Close the outer end of a 50.8 mm air cylinder, bring the air in, and stop the piston. Take the inner face, against which the tube ends, as z = 0.

The tube is 55 mm outside at that end and must be centred and sealed in its bore with a 47.5 x 1.8 O-ring. The piston, 50.4 mm across, has to stop 6 mm inside the tube; if it lands before its partner, it has up to 7 kN behind it. Four 5/16 inch tie rods on a 46.7 mm square pull the cap on with 6.3 kN each. They end 34.1 mm beyond the inner face and carry nuts 6.75 mm high. A second cylinder lies 63.5 mm to one side.

The user's pipe has a 1/4-18 NPTF thread and comes from the side, square to the cylinder. Working pressure is 17.2 bar at most. Yearly need: 1,600.

A single spigot does three jobs: 50.7 mm across and 6 mm long, it centres the tube, carries the O-ring and stops the piston. The groove's floor is 48 mm, which squeezes the 1.8 mm cord by about a fifth.

The body is 63.3 mm square, so two caps stand side by side with 0.2 mm between them. At 24.6 mm thick it leaves 2.75 mm of rod beyond the nut, and 5.6 mm of wall on each side of the port's thread. Rod holes are 8.4 mm with a lead-in on the inner face.

Air enters through the port's 10.7 mm drilling and turns into a 13 mm passage on the axis, which stops 6.1 mm short of the outer face.

I mill it from 6061-T6 and anodise it black. The port is a true taper, single-pointed on the lathe.

The model, in CadQuery:

```python
"""Plain cap. The inner face lies on z = 0 with the spigot below it, and the port opens toward +x."""

import cadquery as cq

PORT_ROOT_D = 13.45
PORT_DEPTH = 12
PIPE_TAPER = 16  # 1 in so many, on the diameter
PORT_THREAD_D = PORT_ROOT_D - PORT_DEPTH / PIPE_TAPER  # 1/4-18 NPTF, cut on its taper; drawn plain at its small end
PORT_DRILL_D = 10.7
EDGE = 0.4  # broken edges
LEAD_IN = 0.5
ROD_SQUARE = 46.7
CAP_W, CAP_T = 63.3, 24.6
ROD_HOLE_D = 8.4
SPIGOT_D, SPIGOT_H = 50.7, 6  # centres the tube and stops the piston
GROOVE_Z, GROOVE_W, GROOVE_D = 1.6, 2.4, 48  # for the tube's O-ring, from the spigot's end
PORT_Z, PORT_MOUTH_D = CAP_T / 2, 14.2  # the port is half-way up the body's +x side
PASSAGE_D, PASSAGE_DEPTH = 13, 18.5
PORT_DRILL_DEPTH = 29  # into the air passage

spigot_r, groove_r = SPIGOT_D / 2, GROOVE_D / 2
spigot = (
    cq.Workplane("XZ", origin=(0, 0, -SPIGOT_H))
    .polyline([
        (0, 0), (spigot_r - LEAD_IN, 0), (spigot_r, LEAD_IN), (spigot_r, GROOVE_Z), (groove_r, GROOVE_Z),
        (groove_r, GROOVE_Z + GROOVE_W), (spigot_r, GROOVE_Z + GROOVE_W), (spigot_r, SPIGOT_H), (0, SPIGOT_H),
    ])
    .close()
    .revolve(360, (0, 0, 0), (0, 1, 0))
)

cap = (
    cq.Workplane("XY")
    .box(CAP_W, CAP_W, CAP_T, centered=(True, True, False))
    .edges()
    .chamfer(EDGE)
    .union(spigot)
)
cap = (
    cap.copyWorkplane(cq.Workplane("YX", origin=(0, 0, -SPIGOT_H)))
    .pushPoints([(0, 0)])
    .hole(PASSAGE_D, SPIGOT_H + PASSAGE_DEPTH)
)
cap = (
    cap.copyWorkplane(cq.Workplane("YX"))
    .rarray(ROD_SQUARE, ROD_SQUARE, 2, 2)
    .cskHole(ROD_HOLE_D, ROD_HOLE_D + 2 * LEAD_IN, 90)
)
cap = (  # 1/4-18 NPTF port
    cap.copyWorkplane(cq.Workplane("YZ", origin=(CAP_W / 2, 0, PORT_Z)))
    .pushPoints([(0, 0)])
    .cskHole(PORT_THREAD_D, PORT_MOUTH_D, 90, PORT_DEPTH)
    .pushPoints([(0, 0)])
    .hole(PORT_DRILL_D, PORT_DRILL_DEPTH)
)

result = cap
```
